Inside the telescopic shaft of a picking robot, a 13.6 mm steel rod slides up to 485 mm in a carbon tube of 21 mm bore, and its free end must be kept from knocking against the tube. The tube is 472 mm long: for the last 30 mm of the stretch the rod's end runs in an aluminium collar of the same bore, glued round the tube with a gap of 0.1 mm, and it crosses this joint in normal work too. The rod ends in a spigot 10 mm across and 5 mm long; beyond it an M6 screw holds a steel washer 17 mm across, and behind it an elastic sleeve, 18 mm across, sits on the rod and stops the stroke. If the robot stalls at full stretch, 3.8 kN passes from sleeve to washer through this part. Air must get past it at every stroke, no grease reaches it, and 200 are needed a year.

Steel would score the carbon tube, so the disc is acetal, which slides dry and is quickly turned from bar.

It is 20.6 mm across in the 21 mm bore. The 0.2 mm all round lets it run free, yet catches the rod's end before it can swing. The bore is 10.1 mm, so the disc slips onto the spigot, and its 5 mm thickness matches the spigot's length.

The stall load only presses the disc between sleeve and washer. On the sleeve's side, from 13.6 to 18 mm across, that is 3800 N / 109 mm² = 35 MPa, which acetal bears for a short stall. No thread or thin lip in the plastic has to carry it.

Without an air path the disc would work as a piston. Three flats, 9.3 mm from the axis, open about 18 mm² between them, and the rim left between the flats still guides on three sides. A 0.5 mm bevel on the washer's side leads the disc into the tube. The edge on the elastic sleeve's side goes first when the shaft stretches: where tube and collar are glued 0.1 mm out of line, a square edge could catch on the collar. So this edge has the same 0.5 mm bevel, which leaves the sleeve's 18 mm seat whole.

The model, in build123d:

```python
"""Guide disc. It steadies the rod's end in the tube. Between the elastic sleeve, at z = 0, and the steel washer it is only pressed."""

import math
from build123d import *

LEAD = 0.5  # lead-in chamfers
ENTRY_PLAY = 0.1
DISC_D, DISC_T, DISC_BORE, DISC_FLAT_R = 20.6, 5, 10, 9.3  # three flats let the air by


def near(vertices, *points):
    return [min(vertices, key=lambda v: math.hypot(v.X - x, v.Y - y)) for x, y in points]


def rounded(corners):
    """A face through corners (x, y) or (x, y, radius)."""
    with BuildSketch(mode=Mode.PRIVATE) as outline:
        with BuildLine():
            Polyline(*[c[:2] for c in corners], close=True)
        make_face()
        for corner in corners:
            if len(corner) > 2:
                fillet(near(outline.vertices(), corner[:2]), corner[2])
    return outline.sketch


def revolved(corners):
    """A body of revolution about z from its half section (radius, z[, corner radius])."""
    with BuildPart(mode=Mode.PRIVATE) as body:
        with BuildSketch(Plane.XZ):
            add(rounded(corners))
        revolve(axis=Axis.Z)
    return body.part


r, bore = DISC_D / 2, (DISC_BORE + ENTRY_PLAY) / 2
with BuildPart() as disc:
    add(revolved([(bore, 0), (r - LEAD, 0), (r, LEAD), (r, DISC_T - LEAD), (r - LEAD, DISC_T), (bore, DISC_T)]))
    with PolarLocations(DISC_FLAT_R, 3):
        Box(DISC_D, DISC_D, DISC_T, align=(Align.MIN, Align.CENTER, Align.MIN), mode=Mode.SUBTRACT)

result = disc.part
```
